Design the bracket that braces a robot's right front leg to the plate above it. Datum is the leg's axis at its top, against the plate's underside. The leg is 50 mm square with 4 mm corners. Its rear face takes M8 screws 181 and 384 mm down, and carries M4 screw heads, 7.6 mm across, 196 and 369 down. The plate hangs from two frame members, centred 52.5 behind and 237.5 ahead of the axis, and reaches 190 inboard and 290 forward. A tank stands 198 inboard. Two cables with their plugs pass from behind to the front, 55 to 90 inboard and about 90 down. The wheel pushes 304 N fore or aft at the ground, 1,219 below the datum, and 136 N sideways; with bumps it also pushes 1,210 N upward, 100 outboard. It works outdoors; 20 a year.

The leg needs bracing in two directions, so I fold one 4.76 mm sheet of 5052 round it. It is laser cut, bent twice and welded to the plate.

The rear panel takes the side load. It spreads 180 mm inboard at the top and 190 at 190 down, then narrows to the leg at its foot, 404 down. Two windows lighten it, and the upper one passes the cables.

The outer panel ends in a brace that climbs forward to the front frame member, turned 17° inward so that it lands on the plate. Fore and aft, the lower screw sees 304 × 1,219 / 384 = 965 N, which puts about 2.4 kN into the brace. Its strap, 38 mm wide measured level but 34 mm square across, buckles near 6.8 kN with both ends held.

The first bend has a 6 mm inside radius. A gap of 2 mm beside the leg keeps that radius off the leg's corner. All four holes are 9 mm, so the M4 heads drop in and locate the leg.

The part in build123d (millimetres):

```python
"""Right front gusset. Drawn for the right side, about the leg's axis, hanging from z = 0."""

from math import cos, radians, sin, tan
from build123d import *

PLATE = 4.76
CLEAR = {3: 3.4, 4: 4.5, 5: 5.5, 6: 6.6, 8: 9, 10: 11}  # ISO 273 medium
LEG = 50
GUSSET_H, GUSSET_R, GUSSET_GAP = 404, 6, 2
GUSSET_BOLTS, KEEPER_PITCH = (-181, -384), 15
KEEPERS = (GUSSET_BOLTS[0] - KEEPER_PITCH, GUSSET_BOLTS[1] + KEEPER_PITCH)  # they hold what is tapped inside a leg, and their heads locate the leg in its gusset
LADDER = [(-180, 0), (-190, -190), (-35, -GUSSET_H)]
LADDER_WINDOWS = [[(-150, -25), (-25, -25), (-25, -166), (-157, -166)], [(-156, -196), (-25, -196), (-25, -377)]]
KINK_Y, NOTCH_Y, NOTCH_Z = 35, 26, -320
BRACES = {"front": (17, 66, 255, 38), "rear": (32, 33, 190, 34)}  # kink; outer edge at the foot and at the head; width
UP, DOWN, RIGHT, LEFT, FORE, AFT = (Vector(v) for v in ((0, 0, 1), (0, 0, -1), (1, 0, 0), (-1, 0, 0), (0, 1, 0), (0, -1, 0)))


def outline(points, plane=Plane.XY, radius=0):
    with BuildSketch(plane) as sketch:
        area = sum(a[0] * b[1] - b[0] * a[1] for a, b in zip(points, [*points[1:], points[0]]))
        Polygon(*(points if area > 0 else points[::-1]), align=None)
        if radius:
            fillet(sketch.vertices(), radius)
    return sketch.sketch


def bent_section(line, thickness, radius, plane):
    """A sheet seen from its edge: its middle line, bent at the corners with that inside radius."""
    with BuildSketch(plane) as sketch:
        with BuildLine() as middle:
            FilletPolyline(*line, radius=radius + thickness / 2)
        trace(middle.line, thickness)
    return sketch.sketch


end = "front"
hand = 1

back, side = -(LEG + PLATE) / 2, (LEG + PLATE) / 2 + GUSSET_GAP
angle, foot, head, width = BRACES[end]
crotch, past = foot - width + (head - foot) * (1 + NOTCH_Z / GUSSET_H), head + 25
along = Vector(-sin(radians(angle)), cos(radians(angle)))
kink = Vector(side, KINK_Y)
rear = Plane.XZ.offset(-back)
brace = Plane(kink + along * (GUSSET_R + PLATE / 2) * tan(radians(angle / 2)), x_dir=along, z_dir=along.cross(UP))
with BuildPart() as gusset:
    extrude(bent_section([(LADDER[1][0] - 5, back), (side, back), kink, kink + along * (head + 15)], PLATE, GUSSET_R, Plane.XY), GUSSET_H, DOWN)
    beyond = [*LADDER, (LADDER[1][0] - 10, -GUSSET_H), (LADDER[1][0] - 10, 0)]
    extrude(outline(beyond, rear), PLATE, both=True, mode=Mode.SUBTRACT)
    for window in LADDER_WINDOWS:
        extrude(outline(window, rear, 8), PLATE, both=True, mode=Mode.SUBTRACT)
    extrude(outline([(foot, -GUSSET_H), (head, 0), (past, 0), (past, -GUSSET_H)], brace), PLATE, both=True, mode=Mode.SUBTRACT)
    extrude(outline([(head - width, 0), (crotch, NOTCH_Z), (0, NOTCH_Z), (0, 0)], brace), PLATE, both=True, mode=Mode.SUBTRACT)
    with Locations((side, NOTCH_Y, 0)):
        Box(4 * PLATE, 14, -NOTCH_Z, align=(Align.CENTER, Align.MIN, Align.MAX), mode=Mode.SUBTRACT)
    with Locations(rear):
        with Locations(*[(0, z) for z in GUSSET_BOLTS + KEEPERS]):
            Hole(CLEAR[8] / 2, PLATE)

result = gusset.part if hand > 0 else mirror(gusset.part, Plane.YZ)
```
